Three slip rings, stacked in a moulded plastic sleeve, carry a wind turbine's current to fixed wires. This conductor links the lowest ring to its wire. Heights are in mm from the middle of that ring.

- Lowest ring: brass, bore 30, 7 wide.
- Two more rings with the same bore stand at 10 and 20. They are other phases, and at least 1 mm of plastic must separate them from this conductor.
- The sleeve is moulded round rings and conductor. Its bore is about 22 across and ends at 30.5.
- The wire, 6 mm² stranded and 5.5 over its insulation, rises straight out of an 18.5 bore on the rings' axis. It is soldered on from above.
- Two other bare conductors reach into the sleeve's bore at 28, 120 degrees to each side. Keep 2 mm from them.
- 30 A without a break in storms.
- 20,000 a year.

This conductor has to pass two live rings on its way up, so it cannot run straight. I stamp it from 1 mm copper, 6 mm wide, bend it and tin it for soldering. At 30 A that is 5 A/mm².

The flat foot touches the lowest ring's bore along both edges, and solder fills the 0.3 mm behind it. Above the foot the strip steps 1.4 mm inward. Its edges then clear the upper rings by nearly 1.4 mm, which the plastic fills; without the step they would touch.

At 28 mm the strip turns inward out of the sleeve's wall, so that a soldering iron reaches its end. A 3.4 mm eye takes the wire 6.2 mm from the axis. The insulation then reaches 6.2 + 2.75 = 8.95 mm out, inside the 9.25 mm radius of the bore below. The arm stops 3.2 mm from the axis, which leaves 2.5 mm to each neighbour.

CAD program (CadQuery, mm):

```python
"""Lower ring tag. Z runs up the rings' axis from the middle ring's centre, 10 above the middle of the lowest ring."""

import math
import cadquery as cq

RING_BORE = 30
RING_Z = (-10, 0, 10)
TAG_W, TAG_T, TAG_FOOT, TAG_TIP, TAG_EYE = 6, 1, 4.5, 3.2, 3.4
TAG_FROM, TAG_JOG, TAG_JOG_ANGLE, TAG_ARM_Z = -3, 1.4, 30, 18  # it steps in to clear the rings above
TAG_HEEL = math.sqrt(RING_BORE ** 2 - TAG_W ** 2) / 2
LEAD_R = 6.2  # where a lead is soldered into its tag's eye


def tan(degrees):
    return math.tan(math.radians(degrees))


def tag_line(ring_z):
    """The corners of a tag's centre line: radius, z."""
    foot, knee = TAG_HEEL - TAG_T / 2, ring_z + TAG_FROM + TAG_FOOT
    return [(foot, ring_z + TAG_FROM), (foot, knee), (foot - TAG_JOG, knee + TAG_JOG / tan(TAG_JOG_ANGLE)), (foot - TAG_JOG, TAG_ARM_Z), (TAG_TIP, TAG_ARM_Z)]


ring_z = RING_Z[0]

corners = tag_line(ring_z)
path = cq.Wire.makePolygon([cq.Vector(r, 0, z) for r, z in corners]).fillet(1.5 * TAG_T)

result = (
    cq.Workplane("XY", origin=(corners[0][0], 0, corners[0][1]))
    .rect(TAG_T, TAG_W)
    .sweep(path)
    .faces(">Z")
    .workplane(origin=(LEAD_R, 0, TAG_ARM_Z))
    .hole(TAG_EYE)
)
```
